- What it does: the running surface of a transport robot's drive wheel.
- Hub: aluminium rim 100 mm in diameter and 30 mm wide, with 1 mm edge chamfers. Two grooves, 5 mm wide and 2.5 mm deep, start 5.5 and 19.5 mm from the inboard face.
- The axle runs 75 mm above the floor.
- Load: 1,500 N, rolling at up to 1.6 m/s.
- Torque: 12.6 N·m peak. A blocked wheel skids at about 1,050 N. The robot takes curves and turns on the spot, so the tyre is also pushed sideways and scrubbed.
- Smooth indoor floors, 0 to 40 °C.
- The tyre isn't replaced separately from its hub.
- Quantity: 6,000 a year.

The axle height sets the outside at 150 mm, which leaves 25 mm of tyre on the rim. A soft rubber that thick would squash and roll heavily under 1,500 N. I choose polyurethane rubber of 90 Shore A; I estimate that it flattens about 1 mm, to be tested.

It is pressed and cured directly on the primed hub, so there is no fitting step and no loose joint. At the bond, a skid puts 1,050 × 75 / 50 = 1,575 N on π × 100 × 28 mm, or 0.18 MPa on average. Most of it passes near the floor contact, though: if a quarter of the rim carries it all, that is 0.72 MPa, still little for rubber cured on primed metal, which holds several MPa. The rubber also fills both grooves, and these two ribs hold it sideways in curves, even if the bond lets go.

The tread uses the rim's full 30 mm. Its shoulders are rounded to 5 mm, so that they don't tear when the tyre scrubs, and 20 mm stay flat. At the rim the rubber is bevelled away from the hub's chamfers, which leaves no thin lip to peel.

The model, in FreeCAD:

```python
"""Tyre."""

import FreeCAD as App
import Part
from FreeCAD import Vector

TYRE_D = 150
TYRE_W = 30
TYRE_R = 5
HUB_D = 100
HUB_EDGE = 1
RIM_GROOVE_W, RIM_GROOVE_DEEP, RIM_GROOVES = 5, 2.5, (5.5, 19.5)  # they key the tyre


def section(*corners):
    """The half section (radius, z) of a round piece."""
    points = [Vector(x, 0, z) for x, z in corners]
    return Part.Face(Part.makePolygon(points + points[:1]))


r = HUB_D / 2
bore = [(r, HUB_EDGE)]
for z in RIM_GROOVES:
    bore += [(r, z), (r - RIM_GROOVE_DEEP, z), (r - RIM_GROOVE_DEEP, z + RIM_GROOVE_W), (r, z + RIM_GROOVE_W)]
bore.append((r, TYRE_W - HUB_EDGE))

profile = section(*bore, (r + HUB_EDGE, TYRE_W), (TYRE_D / 2, TYRE_W), (TYRE_D / 2, 0), (r + HUB_EDGE, 0))
tyre = profile.revolve(Vector(0, 0, 0), Vector(0, 0, 1), 360)

rims = [e for e in tyre.Edges if isinstance(e.Curve, Part.Circle) and abs(e.Curve.Radius - TYRE_D / 2) < 1e-6]
result = tyre.makeFillet(TYRE_R, rims)
Part.show(result)
```
